We need the side upright for the hoops that tie a robot's equipment bay to the beam above. Two uprights and a crossbar make one hoop.

Datum: the top of the bay rail, on which the upright stands. The crossbar is a 25.4 mm square tube with its centre line 427.9 mm higher, and it ends at the upright in a corner. The hoop's outside width is 266 mm. A 1.5 mm side panel is screwed to the outer face with M5 screws, 25.6 and 289.6 mm above the datum. The panel comes off for service, and nobody can reach inside the upright.

Rough ground pulls each upright with about 1 kN. Rain and dust. 120 a year.

The pull is small: 1 kN on the roughly 190 mm² of a 25.4 mm square tube with a 2.1 mm wall is about 5 MPa. The joints decide this part, not strength.

I choose the same 25.4 mm outside size as the crossbar and mitre the top at 45°. The two tubes then close each other off, with no open end to cap against rain. The foot is cut square to stand on the rail. Length to the mitre's centre is 427.9 mm.

A tapped hole in a 2.1 mm wall would give M5 fewer than three turns of thread. The outer wall therefore has two 7 mm holes for M5 blind rivet nuts, set from outside. A worn nut can be drilled out and replaced. S235 tube, sawn and drilled, then welded.

The part in build123d (millimetres):

```python
"""Hoop post."""

from build123d import *

T25 = 25.4
LIGHT_TUBE = {"type": "box", "w": T25, "h": T25, "wall": 2.1, "r": 3}
RIVET_NUT_HOLE = 7
BEAM_Z = 1671
BAY_Z = 1205
PANEL_SCREW_Z = (1256, 1520)
X = Vector(1, 0, 0)
Z = Vector(0, 0, 1)
LOW = (Align.CENTER, Align.CENTER, Align.MIN)


def bores(d, points, way, depth):
    """Holes in the part that is being built, from points along a way."""
    with Locations(*[Plane(Vector(*p), z_dir=way).location for p in points]):
        Cylinder(d / 2, depth, align=LOW, mode=Mode.SUBTRACT)


section = LIGHT_TUBE
length = BEAM_Z - BAY_Z - 1.5 * T25
start = 0
end = 45
drilled = [(RIVET_NUT_HOLE, (T25 / 2, 0, z - BAY_Z - T25), -X, 4) for z in PANEL_SCREW_Z]

with BuildPart() as part:
    with BuildSketch(Plane.XY.offset(-200)):
        if section["type"] == "box":
            RectangleRounded(section["w"], section["h"], section["r"])
            RectangleRounded(section["w"] - 2 * section["wall"], section["h"] - 2 * section["wall"], section["r"] - section["wall"], mode=Mode.SUBTRACT)
        elif section["type"] == "channel":
            Rectangle(section["w"], section["h"], align=(Align.CENTER, Align.MIN))
            with Locations((0, section["wall"])):
                Rectangle(section["w"] - 2 * section["wall"], section["h"], align=(Align.CENTER, Align.MIN), mode=Mode.SUBTRACT)
        elif section["type"] == "rect":
            Rectangle(section["w"], section["h"])
        else:
            Circle(section["d"] / 2)
            if "wall" in section:
                Circle(section["d"] / 2 - section["wall"], mode=Mode.SUBTRACT)
    extrude(amount=length + 400)
    split(bisect_by=Plane((0, 0, 0), z_dir=Z.rotate(Axis.Y, -start)), keep=Keep.TOP)
    split(bisect_by=Plane((0, 0, length), z_dir=Z.rotate(Axis.Y, -end)), keep=Keep.BOTTOM)
    for d, point, way, depth in drilled:
        bores(d, [point], way, depth)
part.part.sawn = {"section": section, "from": 0, "to": round(length, 2), "start": {"mitre": round(start, 2)}, "end": {"mitre": round(end, 2)}}

result = part.part
```
